A wall-mounted lighting panelboard for wet, dusty car parks and workshops needs the shell that forms its back and two sides. From the middle of the back's outer face, x across and y up, the cover's foam seals (25 mm wide, about 10 kPa) seat along both sides 158 mm out, with eight M6 rivet nuts (9 mm holes, 13 mm heads), which also earth the cover, at x ±243 and y −410.5, −138.5, 133.5 and 405.5; end walls 505 wide and 1.5 thick close top and bottom, a rain hood lies on the top edge, and the neutral cable needs 254 clear below y −199. Wall feet at x ±195 overlap the back's ends by 38.5 and carry all 35 kg of the panel, 40 being the limit; studs for chassis, neutral and earth stand on the back within x ±220, y ±228, and 3,000 shells are needed a year.

Back, sides and sealing rims can be one sheet, so no seam runs up the shell. It is laser cut from DC01 and folded, which needs no dedicated tool at 3,000 a year, then painted with the studs and the rivet nuts' seats masked for earthing.

Round walls 505 wide, 1.5 sheet makes the shell 508 wide. The front flanges turn inward by 25, the seal's width. Taken as a 23.5 cantilever, a flange gives less than 0.01 mm under the foam. The nut holes lie 11 from the side, so the 13 heads sit on flat metal beyond the 3 mm outer bend.

The height is 914. Below the neutral lug that leaves 457 − 1.5 − 199 = 256.5 mm, against the 254 asked.

The sheet weighs about 0.79 m² × 1.5 × 7.85 = 9.3 kg. At 2 mm it would weigh 3.1 kg more, well over half of the 5 kg the panel has in hand.

The model, in build123d:

```python
"""Box. Back, sides and front flanges in one fold."""

import math
from build123d import *

SHEET = 1.5
BOX_W, BOX_H, BOX_Y = 508, 914, 2.5
BOX_D = 158
BOX_FLANGE = 25
SCREW_X, SCREW_PITCH, SCREW_LOW = 243, 272, -443
SCREW_ROWS = [(k - 1.5) * SCREW_PITCH for k in range(4)]
COVER_SCREWS = [(side * SCREW_X, y) for side in (-1, 1) for y in SCREW_ROWS] + [(0, SCREW_LOW)]
RIVET_NUT_HOLE = 9


def turned(point, angle, origin=(0, 0)):
    """The point turned by the angle, then counted from the origin."""
    c, s = math.cos(math.radians(angle)), math.sin(math.radians(angle))
    return origin[0] + c * point[0] - s * point[1], origin[1] + s * point[0] + c * point[1]


def heading(a, b):
    return math.degrees(math.atan2(b[1] - a[1], b[0] - a[0]))


def folded(points, t, r=None):
    """The section of a folded sheet: points are the corners of one face, the metal lies to their left, r is the inner radius."""
    r = t if r is None else r
    ways = [heading(a, b) for a, b in zip(points, points[1:])]
    bends = [0] + [(b - a + 180) % 360 - 180 for a, b in zip(ways, ways[1:])] + [0]
    other = [turned((0, t / math.cos(math.radians(bend / 2))), way + bend / 2, p) for p, way, bend in zip(points, ways[:1] + ways, bends)]
    with BuildSketch() as section:
        Polygon(*points, *other[::-1], align=None)
        for p, q, bend in list(zip(points, other, bends))[1:-1]:
            for spot, radius in ((p, r + t * (bend > 0)), (q, r + t * (bend < 0))):
                fillet(section.vertices().sort_by_distance((*spot, 0))[0], radius)
    return section.sketch


def holes(points, d, z=0, depth=400):
    with Locations(*[(x, y, z) for x, y in points]):
        Cylinder(d / 2, depth, mode=Mode.SUBTRACT)


BOX_SECTION = [(BOX_FLANGE - BOX_W / 2, BOX_D), (-BOX_W / 2, BOX_D), (-BOX_W / 2, 0), (BOX_W / 2, 0), (BOX_W / 2, BOX_D), (BOX_W / 2 - BOX_FLANGE, BOX_D)]

with BuildPart() as box:
    extrude(Plane.XZ * folded(BOX_SECTION, SHEET), amount=BOX_H / 2, both=True)
    holes([(x, y - BOX_Y) for x, y in COVER_SCREWS if x], RIVET_NUT_HOLE, BOX_D, 10)

result = box.part
```
